Tyre for a toy car of up to 1 kg, running on hard floors and short carpet; four per car, 240,000 a year.

Datum is the rim's outer face. The rim is 18 mm wide. It has a lip 39.5 mm across and 1.2 mm deep, then a seat 37 mm across. A hump 0.5 mm high rises on the seat 2.6 mm from the face. Four ribs, 2 mm wide and 0.8 mm high, run along the seat at 90°. The axle stands 26.5 mm above the floor, and the wheel arch passes 28 mm above the axle. At stall each driven tyre has to pass on 0.034 N m. It must grip, go on by hand without adhesive and stay on.

Grip and fitting by hand both call for something soft, so the tyre is moulded in TPE. The axle's height fixes its diameter at 53 mm, which leaves 1.5 mm under the arch.

It is hollow toward the rim: a 2 mm tread on two 2 mm side walls. That lets it give on carpet, and lets the moulding be stripped off the core that shapes the hollow.

The bore is 36.1 mm, so the tyre is stretched by 0.9 mm on the seat. Friction alone isn't trusted with the drive. Four notches in the side walls fit over the rim's ribs, where 0.034 N m at 19 mm radius is only 1.8 N shared by four. The outer wall is recessed for the rim's lip, and the 1.3 mm left of it sits between lip and hump, so it can't creep inward.

Sixty notches round each shoulder, 1 mm wide and 0.6 mm deep, make the tread.

CAD program (CadQuery, mm):

```python
"""Tyre."""

import cadquery as cq

TYRE_D, TYRE_W, TYRE_WALL, TYRE_SHOULDER = 53, 18, 2, 3
TREAD_COUNT, TREAD_W, TREAD_DEPTH = 60, 1, 0.6  # notches round each shoulder
RIM_D = 39.5
RIM_LIP = 1.2
RIM_SEAT_D, TYRE_GRIP = 37, 0.9  # the tyre is stretched on
RIM_KEYS = 4
RIM_KEY_W = 2
RIM_KEY_H = 0.8


def rim_keys(grow=0.0):
    seat, half_w = RIM_SEAT_D / 2, RIM_KEY_W / 2 + grow
    section = [(seat - 0.6, -half_w - 0.3), (seat + RIM_KEY_H + grow, 0.2 - half_w), (seat + RIM_KEY_H + grow, half_w - 0.2), (seat - 0.6, half_w + 0.3)]
    key = cq.Workplane("XY", origin=(0, 0, -TYRE_W)).polyline(section).close().extrude(TYRE_W - RIM_LIP)
    return [key.rotate((0, 0, 0), (0, 0, 1), k * 360 / RIM_KEYS) for k in range(RIM_KEYS)]


top, bead = TYRE_D / 2, (RIM_SEAT_D - TYRE_GRIP) / 2
lip = RIM_D / 2 + 0.1
tyre = (
    cq.Workplane("XZ")
    .moveTo(lip, -0.5)
    .lineTo(top - TYRE_SHOULDER, -0.5)
    .tangentArcPoint((top, -0.5 - TYRE_SHOULDER), relative=False)
    .lineTo(top, TYRE_SHOULDER - TYRE_W)
    .tangentArcPoint((top - TYRE_SHOULDER, -TYRE_W), relative=False)
    .lineTo(bead, -TYRE_W)
    .lineTo(bead, TYRE_WALL - TYRE_W)
    .lineTo(top - TYRE_WALL, TYRE_WALL - TYRE_W)  # hollow
    .lineTo(top - TYRE_WALL, -0.5 - TYRE_WALL)
    .lineTo(bead, -0.5 - TYRE_WALL)
    .lineTo(bead, -RIM_LIP)
    .lineTo(lip, -RIM_LIP)
    .close()
    .revolve(360, (0, 0), (0, 1))
)
for key in rim_keys(0.02):
    tyre = tyre.cut(key)

notches = cq.Workplane("XY").polarArray(top, 0, 360, TREAD_COUNT).box(2 * TREAD_DEPTH, TREAD_W, 6)
for z in (-2, 1.5 - TYRE_W):
    tyre = tyre.cut(notches.translate((0, 0, z)))

result = tyre
```
